A lifting magnet's lever must stay locked at ON. This fixed pin does it: a sliding key on the lever comes to rest against it.

The pin is pressed into a 10 H7 socket, 18 mm deep, in the body's end face. Measured out from that face, a cover with a 10.8 mm hole takes up the first 3 mm, the key's nose lies from 11 to 15.5 mm, and the lever's tube passes at 16 mm. Along the lever, the pin's axis is 41.5 mm from the hinge and the key's tip is at 42 mm. The key's square back runs parallel to the lever, 1.8 mm from the pin's axis, and needs 0.8 mm of play.

The return torque to design for is 35 Nm, or 890 N on the pin. It must not push the key back along the lever. Oily surroundings; 3,000 a year.

The key's tip reaches only 0.5 mm past the pin's axis. On a round pin it would bear close to its corner and could be cammed inward. The pin therefore has a flat, 1 mm from its axis, which lies along the lever when pressed in. It gives the 0.8 mm of play and 5.4 mm of square contact. The flat is 6 mm long from the tip, so it covers all of the key's overlap.

The pin stands out 15 mm. That overlaps the key by 4 mm and passes 1 mm under the tube.

The force acts about 13 mm from the face: 890 × 13 = 11.6 Nm, or 118 MPa in a 10 mm pin. It is turned from 42CrMo4, ground to 10.03 mm for the press fit, milled and zinc plated. The plating is baked, because it can make this steel brittle. Chamfers of 0.8 mm lead it into the socket.

The model, in FreeCAD:

```python
"""Lock pin. Pressed in with its flat along the lever at ON, so that the key cannot be cammed back."""

import FreeCAD as App
import Part
from FreeCAD import Vector

PRESS = 0.03
LOCK_FLAT, LOCK_FLAT_L = 1, 6  # from the pin's axis, and from its tip
STOP_D = 10
LOCK_L = 15
SOCKET_L, STOP_CHAMFER = 18, 0.8  # the pins are pressed to the floor of H7 sockets


def make_peg(length):
    """On its socket's floor."""
    peg = Part.makeCylinder((STOP_D + PRESS) / 2, SOCKET_L + length)
    rims = [e for e in peg.Edges if isinstance(e.Curve, Part.Circle)]
    return peg.makeChamfer(STOP_CHAMFER, rims)


flat = Part.makeBox(
    2 * STOP_D,
    STOP_D,
    LOCK_FLAT_L,
    Vector(-STOP_D, LOCK_FLAT, SOCKET_L + LOCK_L - LOCK_FLAT_L),
)

result = make_peg(LOCK_L).cut(flat)
Part.show(result)
```
